At the bottom of a jewellery case, two open-topped compartments need a common front that keeps small things in but lets a hand reach over. From the case floor, the shelf above is 124 mm up; the sides are 366 mm apart, and a 6 mm divider stands midway, its front edge being the plane the part lies against. Four 2.1 mm holes in the floor, on a line 2.5 mm ahead of that plane, should be covered, up to 10 mm of depth is free, and a hand may push with 30 N. Yearly need: 20,000.

Height is the main choice: 60 mm keeps contents in and leaves 64 mm above for the hand.

The piece is oak, since both faces and the top edge are seen. It is sawn to 365.6 x 60 x 5 mm, with 0.4 mm of play between the sides. It is glued to the floor, the sides and the divider, so it needs no joints cut in it.

At 5 mm thick its centre line falls on the row of holes. With the long edges rounded 1 mm, a flat 3 mm wide still covers them. A 30 N push midway between side and divider gives 30 x 180 / 4 / 250 = 5.4 MPa, even without the help of the floor joint.

CAD program (CadQuery, mm):

```python
"""Cubby front, drawn lying flat: length along X, height along Y, the front face on z = 0.

The origin is the middle of that face, so the case floor is at y = -30 and the divider's front edge at z = -5.
"""

import cadquery as cq

END_PLAY = 0.4  # on lengths that go between two walls
WIDTH = 396
WALL = 15
INNER = WIDTH - 2 * WALL
STRIP_T = 5
STRIP_R = 1
CUBBY_H = 60
STRIP_L = INNER - END_PLAY

result = (
    cq.Workplane("XY")
    .box(STRIP_L, CUBBY_H, STRIP_T)
    .translate((0, 0, -STRIP_T / 2))
    .edges("|X")
    .fillet(STRIP_R)
)
```
